- Turns a gear motor's shaft into the circling motion that drives one leg of a toy robot, at up to 90 rpm.
- Datum: shaft axis, and the robot's mid-plane for distances along it.
- Shaft: nylon, 5.4 mm across with two flats 3.6 mm apart, flatted from 9.9 to its end at 18.4, tapering 0.6° per side; a 1.9 mm end bore takes a 2.3 mm screw.
- Crank pin: 2 mm steel, knurled to 2.15 mm within its seat, pressed in from outside 10 mm off the axis. It carries the leg, centred at 42.4.
- Room: gearbox face at 9.4. Beyond a radius of 5 mm stay outside 16, where a battery holder ends. The leg's parts begin at 35. Radius below 24.
- Loads: 0.08 N·m stalled; 20 N on the pin at the leg.
- Reuse in a building set: 2 mm axles at 5 mm pitch, 2 mm round belts.
- 100,000 a year.

The hard point is the pin's seat: 20 N acts far outside it. I mould the disc in acetal, which is strong and tough enough for a press fit. The seat is 5.5 mm deep in a 4.1 mm boss, with a straight 1.95 mm bore so that it grips over its whole depth.

An 8.4 mm hub reaches inward over the shaft's flats with 0.1 mm of play, and stops 0.6 mm short of the gearbox. The flats carry the torque; a screw through the 2.5 mm centre hole only holds the disc on. The rim's inner face stands at 17.5 mm, 1.5 mm outside the holder.

For reuse the disc is a pulley, 36.5 mm across, with a V groove 2.7 mm wide and 1.5 mm deep, formed by two slides. Besides the pin's boss, seven more at radii of 5 and 10 mm take axles. Crossed ribs, 1.1 mm wide, stiffen the 2 mm web.

CAD program (build123d, mm):

```python
"""Crank disc. A V pulley; z points outward from the rim's inner face, and the crank pin sits on +x."""

import math
from build123d import *

PITCH = 5  # of all rows of holes
GRIP_HOLE = 1.95  # presses on a shaft that is knurled to 2.15
CLEAR_HOLE = 2.5
DRAFT = 0.6
SLOPE = math.tan(math.radians(DRAFT))
LEAD_IN = 0.25  # chamfer at the mouth of a bore
CRANK_R = 2 * PITCH
DISC_D, DISC_RIM_W, DISC_RIM_BORE = 36.5, 4.5, 30.5
DISC_Y = 17.5  # inner face: it passes the battery holder by 1.5
DISC_GROOVE_W, DISC_GROOVE_DEPTH = 2.7, 1.5
DISC_WEB_FROM, DISC_WEB_TO, DISC_DISH_D = 0.4, 2.4, 27
DISC_BOSS_D, DISC_BOSS_TO, DISC_BOSS_DEPTH, DISC_RIB_W, DISC_NAVE_D = 4.1, 6.5, 5.5, 1.1, 7.6
DISC_HUB_D, DISC_HUB_L, DISC_FIT = 8.4, 7.5, 0.1
OUT_D = 5.4
OUT_FLATS = 3.6
OUT_L = 36.8
OUT_FLAT_L = 8.5


def polar(radius, angle):
    return radius * math.cos(angle), radius * math.sin(angle)


def flatted(diameter, flats):
    """A circle with two flats, square to y."""
    with BuildSketch(mode=Mode.PRIVATE) as outline:
        Circle(diameter / 2)
        Rectangle(diameter + 1, flats, mode=Mode.INTERSECT)
    return outline.sketch


def mouth(builder):
    """The edges of the bore in the lowest face."""
    return builder.faces().sort_by(Axis.Z)[0].inner_wires()[0].edges()


def shaft_end(play):
    """The section at the output shaft's very end, grown by play."""
    return flatted(OUT_D - OUT_FLAT_L * SLOPE + play, OUT_FLATS - OUT_FLAT_L * SLOPE + play)


rim, middle = DISC_D / 2, DISC_RIM_W / 2
bosses = [polar(r, k * math.pi / 2) for r in (PITCH, CRANK_R) for k in range(4)]
with BuildPart() as disc:
    with BuildSketch(Plane.XZ):
        Polygon((0, -DISC_HUB_L), (DISC_HUB_D / 2 - 0.2, -DISC_HUB_L), (DISC_HUB_D / 2, DISC_WEB_FROM), (DISC_DISH_D / 2 - DISC_WEB_FROM, DISC_WEB_FROM),
                (DISC_DISH_D / 2, 0), (rim, 0), (rim, middle - DISC_GROOVE_W / 2), (rim - DISC_GROOVE_DEPTH, middle - 0.3),
                (rim - DISC_GROOVE_DEPTH, middle + 0.3), (rim, middle + DISC_GROOVE_W / 2), (rim, DISC_RIM_W), (DISC_RIM_BORE / 2, DISC_RIM_W),
                (DISC_RIM_BORE / 2 - 0.3, DISC_WEB_TO), (DISC_NAVE_D / 2, DISC_WEB_TO), (DISC_NAVE_D / 2 - 0.15, DISC_BOSS_TO), (0, DISC_BOSS_TO), align=None)
    revolve(axis=Axis.Z)
    with BuildSketch(Plane.XY.offset(DISC_WEB_TO)):
        with Locations(bosses):
            Circle(DISC_BOSS_D / 2)
    extrude(amount=DISC_BOSS_TO - DISC_WEB_TO, taper=DRAFT)
    with BuildSketch(Plane.XY.offset(DISC_WEB_TO)):
        Rectangle(DISC_RIM_BORE + 0.4, DISC_RIB_W)
        Rectangle(DISC_RIB_W, DISC_RIM_BORE + 0.4)
    extrude(amount=DISC_RIM_W - DISC_WEB_TO)
    with Locations(Plane.XY.offset(DISC_BOSS_TO)):
        Hole(CLEAR_HOLE / 2)
        with Locations((CRANK_R, 0)):  # the crank pin's seat has no draft
            CounterSinkHole(GRIP_HOLE / 2, GRIP_HOLE / 2 + LEAD_IN, DISC_BOSS_DEPTH, 90)
    with BuildSketch(Plane.XY.offset(DISC_BOSS_TO)):
        with Locations([at for at in bosses if at[0] < CRANK_R]):
            Circle(GRIP_HOLE / 2)
    extrude(amount=-DISC_BOSS_DEPTH, taper=DRAFT, mode=Mode.SUBTRACT)
    with BuildSketch(Plane.XY.offset(OUT_L / 2 - DISC_Y)):  # socket for the TT output shaft
        add(shaft_end(DISC_FIT))
    extrude(amount=DISC_Y - OUT_L / 2 - DISC_HUB_L, taper=-DRAFT, mode=Mode.SUBTRACT)
    chamfer(mouth(disc), LEAD_IN)

result = disc.part
```
